- Joins a servo motor's stator frame to its brake housing, carries the power receptacle and keeps brake dust off the winding. 20,000 a year.
- Datum: front joint face, z forward, y up from the shaft axis.
- Frame ahead: 175 mm square, with corners recessed for the motor's mounting bolts, which leaves sides 114 mm wide; register bore 160.5 mm, 8 mm deep, with a 1.5 mm O-ring in a gland 163.2 mm across at its mouth; M6 threads at (-78, -49) and every 90° from there.
- Brake housing at z = -28.5: spigot 163.96 mm, 7 mm long, 1.5 mm O-ring; its M6 screws arrive at (-78, 49) and every 90°. Notches in its front face take the heads of the screws that go into the frame.
- Winding: 152 mm across, back to z = -0.1. Brake: 154 mm across, forward to z = -13. Shaft: 42 mm.
- Receptacle: 34.9 mm square flange facing up at y = 113, z = 2; M3 screws on a 27 mm square; solder cups 9 mm deep. Three 2.2 mm leads come from the winding; a fourth earths here.
- Load: 44 N m brake torque, 1360 N from the rear bearing.

The receptacle sits almost over the front joint, so its block has to overhang the frame. Together with a ring, a dust wall and a deep well this is a casting, and 20,000 a year pays for a die in A380 with a side core for the well.

The dust wall lies between z = -9 and -12, 1 mm clear of the brake, and its bore passes the shaft with about 2 mm to spare. The rear register is turned. The overhang blocks a lathe tool at the front, so that spigot is milled, at 160.44 mm, and has 0.06 mm of play in the frame.

The block's underside is at y = 88, 0.5 mm above the frame. The well goes down to y = 91, and to 83 behind the overhang, which gives the leads room to fold. They enter through a slot 15.6 mm wide. Pockets cored from the front keep the thick ribs sound, and solid bosses remain round the M6 screws. The earth lead has a bare seat with an M4 thread.

CAD program (FreeCAD, mm):

```python
"""Rear bracket."""

import math
import FreeCAD as App
import Part
from FreeCAD import Vector


def pinwheel(x, y):
    return [(x, y), (-y, x), (-x, -y), (y, -x)]


FLANGE = 176
BODY = 175
RIB = 114  # width of a side between the corner recesses
RECESS_R = 14
EDGE_R = 2.5
BRACKET_LENGTH = 28.5
BRACKET_INSET = 0.25
DRAFT, RIB_WALL = 2, 2.5
STOCK = 0.5  # on machined faces of die castings
SCREW_OUT, SCREW_ALONG = 78, 49
END_SCREWS = pinwheel(-SCREW_OUT, SCREW_ALONG)  # the brake housing's
BRACKET_SCREWS = pinwheel(-SCREW_OUT, -SCREW_ALONG)
CLEAR = {3: 3.4, 5: 5.5, 6: 6.6}
PITCH = {2.5: 0.45, 3: 0.5, 4: 0.7, 5: 0.8, 6: 1, 8: 1.25}
TAP_DRILL = {2.5: 2.05, 3: 2.5, 4: 3.3, 5: 4.2, 6: 5, 8: 6.8}
M6_THREAD = 17
M3_THREAD = 8
STATOR_OD = 160
REAR_REGISTER = 164
BRACKET_REGISTER = 160.5  # a step over the stack's seat: the shrink fit swells the frame, so both of its registers are sized last, true to the stator's bore
BRACKET_PLAY = 0.06
SPIGOT = 7
BRACKET_SPIGOT = 8
GLAND_DEEP = 1.15
GLAND_LONG = 2.1
RING_OD = 152
POWER_HOLES = 27
POWER_SEAT = (0, 113, 2)
POWER_BLOCK, POWER_BLOCK_UNDER = 35.5, 88
BUTTRESS_PITCH, BUTTRESS_TOP, BUTTRESS_BACK = 12, 105.5, -23
POWER_WELL = 26.4
POWER_WELL_FLOOR = 91
SUMP_FLOOR = 83
WINDOW, WINDOW_Z = (15.6, 6.6), -5.3  # way for the power leads
PARTITION = (-9, -12)  # the bracket's wall between winding and brake
EARTH_BOSS = (3.5, 36, -4)
CORE_STOCK = 0.2  # left in cored holes for the drill
BRACKET_POCKET, Z_BRACKET_POCKET, Z_BRACKET_CHANNEL = (16, 43), -19, -7
BRACKET_PIN_AT, BRACKET_BOSS_X, BRACKET_BRIDGE = (69, 51), 72.5, 29
ORIGIN, UP = Vector(0, 0, 0), Vector(0, 0, 1)


def gland(register, face, way):
    """The mouth of a register with its O-ring gland, sunk from the face at z = face the given way."""
    r, floor = register / 2, face + way * GLAND_LONG
    return [(r + GLAND_DEEP + 0.2, face), (r + GLAND_DEEP, face + way * 0.4), (r + GLAND_DEEP, floor), (r + 0.3, floor), (r, floor + way * 0.3)]


BODY_REACH = 106
BRACKET_BORE = [*gland(REAR_REGISTER, -BRACKET_LENGTH, 1), (REAR_REGISTER / 2, SPIGOT + 0.5 - BRACKET_LENGTH), (79.5, SPIGOT + 0.5 - BRACKET_LENGTH)]


def outline(points):
    """A polygon on the XZ plane from (x, z) or (x, z, corner radius)."""
    corners = [Vector(p[0], 0, p[1]) for p in points]
    edges, ends = [], []
    for i, p in enumerate(corners):
        r = points[i][2] if len(points[i]) == 3 else 0
        back = (corners[i - 1] - p).normalize()
        ahead = (corners[(i + 1) % len(corners)] - p).normalize()
        half = back.getAngle(ahead) / 2
        reach = r / math.tan(half)
        first, last = p + back * reach, p + ahead * reach
        if r:
            middle = p + (back + ahead).normalize() * (r / math.sin(half) - r)
            edges.append(Part.Arc(first, middle, last).toShape())
        ends.append((first, last))
    for a, b in zip(ends, ends[1:] + ends[:1]):
        edges.append(Part.LineSegment(a[1], b[0]).toShape())
    return Part.Face(Part.Wire(Part.sortEdges(edges)[0]))


def inside(contour):
    """The solid of revolution between a contour and the axis."""
    return outline([(0, contour[0][1]), *contour, (0, contour[-1][1])]).revolve(ORIGIN, UP, 360)


def drafted(corners, start, end, angle=DRAFT, end_r=0):
    """A smooth profile drawn from z = start to z = end, narrowing by the angle, with its far edge rounded.

    corners: the arcs (x, y, radius) of the profile, counterclockwise and joined by their tangents; hollow ones have a negative radius.
    """
    slope, way = math.radians(angle), math.copysign(1, end - start)
    inward = (end_r + (abs(end - start) - end_r) * math.sin(slope)) / math.cos(slope)
    foot, tip = Vector(0, 0, start), Vector(-inward, 0, end)
    if end_r:
        centre = Vector(-inward, 0, end - way * end_r)
        a, b = [centre + Vector(end_r * math.cos(t), 0, way * end_r * math.sin(t)) for t in (slope, slope / 2 + math.pi / 4)]
        wall = Part.Wire([Part.LineSegment(foot, a).toShape(), Part.Arc(a, b, tip).toShape()])
    else:
        wall = Part.LineSegment(foot, tip).toShape()

    following = corners[1:] + corners[:1]
    normals = []  # of the tangent after each arc
    for (x, y, r), (x2, y2, r2) in zip(corners, following):
        across = math.acos(round((r - r2) / math.hypot(x2 - x, y2 - y), 12))
        normals.append(math.atan2(y2 - y, x2 - x) - across)

    faces = []
    for i, ((x, y, r), (x2, y2, r2)) in enumerate(zip(corners, following)):
        first, last = math.degrees(normals[i - 1]), math.degrees(normals[i])
        sweep = (last - first) % 360 if r > 0 else -((first - last) % 360)
        centre = Vector(x, y, 0)
        section = wall.translated(Vector(r, 0, 0)).rotated(ORIGIN, UP, first).translated(centre)
        faces += section.revolve(centre, UP, sweep).Faces
        normal = Vector(math.cos(normals[i]), math.sin(normals[i]), 0)
        run = Vector(x2 - x, y2 - y, 0) + normal * (r2 - r)
        if run.Length > 1e-4:
            faces += section.rotated(centre, UP, sweep).extrude(run).Faces

    caps = []
    for z in (start, end):
        rim = [e for f in faces for e in f.Edges if all(abs(v.Z - z) < 1e-6 for v in e.Vertexes)]
        caps.append(Part.Face(Part.Wire(Part.sortEdges(rim)[0])))
    return Part.makeSolid(Part.makeShell(faces + caps))


def pin(radius, start, end, angle=DRAFT, end_r=0):
    """A cored hole or a boss on the z axis."""
    tip = (radius - abs(end - start) * math.tan(math.radians(angle)), end)
    return inside([(radius, start), (*tip, end_r) if end_r else tip])


def rib_core(inner, inset, span):
    """A pocket in the side of the body that faces +x: outside the radius inner, over a span of y."""
    r = 1.55
    face = BODY / 2 - inset - RIB_WALL
    low, high = span[0] + r, span[1] - r
    return [(face - r, low, r), (face - r, high, r), (math.sqrt((inner + r) ** 2 - high ** 2), high, r),
            (0, 0, -inner), (math.sqrt((inner + r) ** 2 - low ** 2), low, r)]


def joint_channel(inner, inset):
    """The pocket of a joint face, between the radius inner and the body's wall, round the screw bosses and up to the bridge."""
    r = 1.4
    inset += RIB_WALL
    face, rib, recess = BODY / 2 - inset, RIB / 2 - inset, RECESS_R + inset
    boss, near = BRACKET_BOSS_X, BRACKET_POCKET[1]
    side = [(boss - r, r - rib, r), (boss + r, -near - r, -r), (face - r, r - near, r),
            (face - r, near - r, r), (boss + r, near + r, -r), (boss - r, rib - r, r), (rib + recess, rib + recess, -recess)]
    ring = [(*pinwheel(x, y)[k], radius) for k in (1, 2, 3, 0) for x, y, radius in side]
    x = BRACKET_BRIDGE / 2 + r  # solid round the leads' window
    y = math.sqrt((inner + r) ** 2 - x ** 2)
    return ring[3:] + ring[:3] + [(x, face - r, r), (x, y, r), (0, 0, -inner), (-x, y, r), (-x, face - r, r)]


def cast_register(radius, tip, face):
    """A register as cast, with its stock and a rounded foot; face is the finished level, and the lead-in starts the stock's depth beyond tip."""
    stock = math.copysign(STOCK, tip - face)
    return [(radius + 0.4, tip + stock), (radius + 0.6, face + stock, 0.8), (radius + 1.6, face + stock), (radius + 1.6, face)]


def drill_depth(thread, depth):
    """Depth to the drill's point under a blind thread."""
    return depth + 3 * PITCH[thread] + 0.3 * TAP_DRILL[thread]


def tapped(thread, depth):
    """A blind tapped hole that goes down from z = 0, with its drill's point."""
    core, point = TAP_DRILL[thread] / 2, drill_depth(thread, depth)
    section = outline([(0, 0), (thread / 2, 0), (thread / 2, -depth), (core, -depth), (core, 0.6 * core - point), (0, -point)])
    return section.revolve(ORIGIN, UP, 360)


def upright(x, y, z):
    """The place at (x, y, z) whose own z points up, along the motor's y."""
    return App.Placement(Vector(x, y, z), App.Rotation(Vector(1, 0, 0), -90))


def square_holes(pitch):
    return pinwheel(pitch / 2, pitch / 2)


def body_corners(inset=0):
    """The body's outline, corner by corner: four sides with a recess for a mounting bolt between each two."""
    face, rib, recess = BODY / 2 - inset, RIB / 2 - inset, RECESS_R + inset
    side = [(face - EDGE_R, EDGE_R - rib, EDGE_R), (face - EDGE_R, rib - EDGE_R, EDGE_R), (rib + recess, rib + recess, -recess)]
    return [(*pinwheel(x, y)[k], r) for k in range(4) for x, y, r in side]


def power_well():
    """The room under the power receptacle, and the window through which the leads rise into it."""
    _, top, z = POWER_SEAT
    r = WINDOW[1] / 2
    window = [(WINDOW[0] / 2 - r, 0, r), (r - WINDOW[0] / 2, 0, r)]
    c = POWER_WELL / 2 - 10
    room = [(c, -c, 10), (c, c, 10), (-c, c, 10), (-c, -c, 10)]
    # the sump is deeper behind the overhang
    y = 3.5 + 1.5
    x = c + math.sqrt((9.1 - 1.5) ** 2 - (y - c) ** 2)
    sump = [(x, y, 1.5), (c, c, 9.1), (-c, c, 9.1), (-x, y, 1.5)]
    place = upright(0, 0, z).toMatrix()
    well = drafted(room, top + STOCK, POWER_WELL_FLOOR, 2).transformed(place)
    well = well.fuse(drafted(sump, POWER_WELL_FLOOR, SUMP_FLOOR, 3.4, 0.8).transformed(place))
    well = well.fuse(drafted(window, SUMP_FLOOR + 2, RING_OD / 2, 2.9).transformed(upright(0, 0, WINDOW_Z).toMatrix()))
    return well.removeSplitter()


def bracket_casting():
    _, top, middle = POWER_SEAT
    half, back, r = POWER_BLOCK / 2, -BRACKET_LENGTH - STOCK, STATOR_OD / 2
    front, lean = middle + half, math.tan(math.radians(1.5))

    # the power block's plan, seen from above, is widest at the parting
    rear = middle - half
    side = [(half - lean * (front - STOCK), front, 3), (half, STOCK), (half - lean * (STOCK - rear), rear, 4.5)]
    plan = outline(side + [(-x, *rest) for x, *rest in side[::-1]])
    block = plan.translated(Vector(0, r + 2, 0)).extrude(Vector(0, top + STOCK - r - 2, 0))
    # it overhangs the frame
    under = [(0, STOCK), (POWER_BLOCK_UNDER, STOCK), (POWER_BLOCK_UNDER + lean * front, front + STOCK), (0, front + STOCK), (0, STOCK)]
    under = Part.Face(Part.makePolygon([Vector(-POWER_BLOCK, y, z) for y, z in under]))
    block = block.cut(under.extrude(Vector(2 * POWER_BLOCK, 0, 0)))

    low, high = r + 2 + 1.4, BUTTRESS_TOP - 1.4
    buttress = drafted([(0.3, low, 1.4), (0.3, high, 1.4), (-0.3, high, 1.4), (-0.3, low, 1.4)], rear + 3, BUTTRESS_BACK, end_r=0.8)

    casting = drafted(body_corners(BRACKET_INSET), STOCK, back, end_r=1.3)
    casting = casting.fuse(block).removeSplitter()
    casting = casting.fuse([buttress.translated(Vector(x, 0, 0)) for x in (-BUTTRESS_PITCH / 2, BUTTRESS_PITCH / 2)]).removeSplitter()
    casting = casting.fuse(inside([(r - 0.7, BRACKET_SPIGOT), *cast_register(BRACKET_REGISTER / 2, BRACKET_SPIGOT - 2, 0)])).removeSplitter()
    casting = casting.cut(inside([(78, BRACKET_SPIGOT), (77.3, PARTITION[0], 0.8), (23.2, PARTITION[0]), (22.9, PARTITION[1]), (80.6, PARTITION[1], 0.8),
                                  (81.1, back + SPIGOT + 0.5), (REAR_REGISTER / 2 - 0.7, back + SPIGOT + 0.5), (REAR_REGISTER / 2 - 0.3, back)]))
    boss = pin(5, PARTITION[0], EARTH_BOSS[2] + STOCK, 4)
    casting = casting.fuse(boss.translated(Vector(EARTH_BOSS[0], EARTH_BOSS[1], 0))).removeSplitter()

    # the ribs are cored from the front
    core = drafted(rib_core(r + 2.5, BRACKET_INSET - 0.3, BRACKET_POCKET), STOCK, Z_BRACKET_POCKET, 2.2, 0.6)
    corner_pin = pin(3, STOCK, Z_BRACKET_POCKET, 2.2, 0.8)
    cores = [core, core.mirror(ORIGIN, Vector(0, 1, 0))]
    cores += [corner_pin.translated(Vector(BRACKET_PIN_AT[0], side * BRACKET_PIN_AT[1], 0)) for side in (-1, 1)]
    casting = casting.cut([c.rotated(ORIGIN, UP, 90 * k) for k in range(4) for c in cores])
    casting = casting.cut(drafted(joint_channel(r + 1.7, BRACKET_INSET - 0.3), STOCK, Z_BRACKET_CHANNEL, 3.5, 0.6))

    pins = [pin(CLEAR[6] / 2 - CORE_STOCK, face, z, 2.8) for face, z in ((STOCK, -13), (back, -15))]
    casting = casting.cut([p.translated(Vector(x, y, 0)) for x, y in BRACKET_SCREWS for p in pins])
    pins = [pin(3.8, STOCK, -5.3, 4.5, 0.8), pin(TAP_DRILL[6] / 2 - 0.1, back, -12, 2.4)]
    casting = casting.cut([p.translated(Vector(x, y, 0)) for x, y in END_SCREWS for p in pins])
    return casting.cut(power_well()).removeSplitter()


bracket = bracket_casting()

# front joint face and register, milled under the overhang
milled = Part.makeBox(2 * FLANGE, 2 * FLANGE, BRACKET_SPIGOT + 1, Vector(-FLANGE, POWER_BLOCK_UNDER - 2 * FLANGE, 0))
milled = milled.cut(Part.makeCylinder((BRACKET_REGISTER - BRACKET_PLAY) / 2, BRACKET_SPIGOT + 1))
bracket = bracket.cut(milled)
bracket = bracket.cut(Part.makeCylinder(BODY_REACH, 5, Vector(0, 0, -BRACKET_LENGTH - 5)))
bracket = bracket.cut(inside(BRACKET_BORE))

bracket = bracket.cut([Part.makeCylinder(CLEAR[6] / 2, 2 * BRACKET_LENGTH, Vector(x, y, -1.5 * BRACKET_LENGTH)) for x, y in BRACKET_SCREWS])
thread = tapped(6, M6_THREAD).rotated(ORIGIN, Vector(1, 0, 0), 180)
bracket = bracket.cut([thread.translated(Vector(x, y, -BRACKET_LENGTH)) for x, y in END_SCREWS])

# bare seat and M4 thread for the earth lead
bracket = bracket.cut(Part.makeCylinder(6, 2, Vector(*EARTH_BOSS)))
bracket = bracket.cut(Part.makeCylinder(2, 2 * BRACKET_LENGTH, Vector(EARTH_BOSS[0], EARTH_BOSS[1], -1.5 * BRACKET_LENGTH)))

seat = upright(*POWER_SEAT).toMatrix()
bracket = bracket.cut(Part.makeBox(2 * POWER_BLOCK, 2 * POWER_BLOCK, 2, Vector(-POWER_BLOCK, -POWER_BLOCK, 0)).transformed(seat))
thread = tapped(3, M3_THREAD)
bracket = bracket.cut([thread.translated(Vector(x, y, 0)).transformed(seat) for x, y in square_holes(POWER_HOLES)])

result = bracket.removeSplitter()
Part.show(result)
```
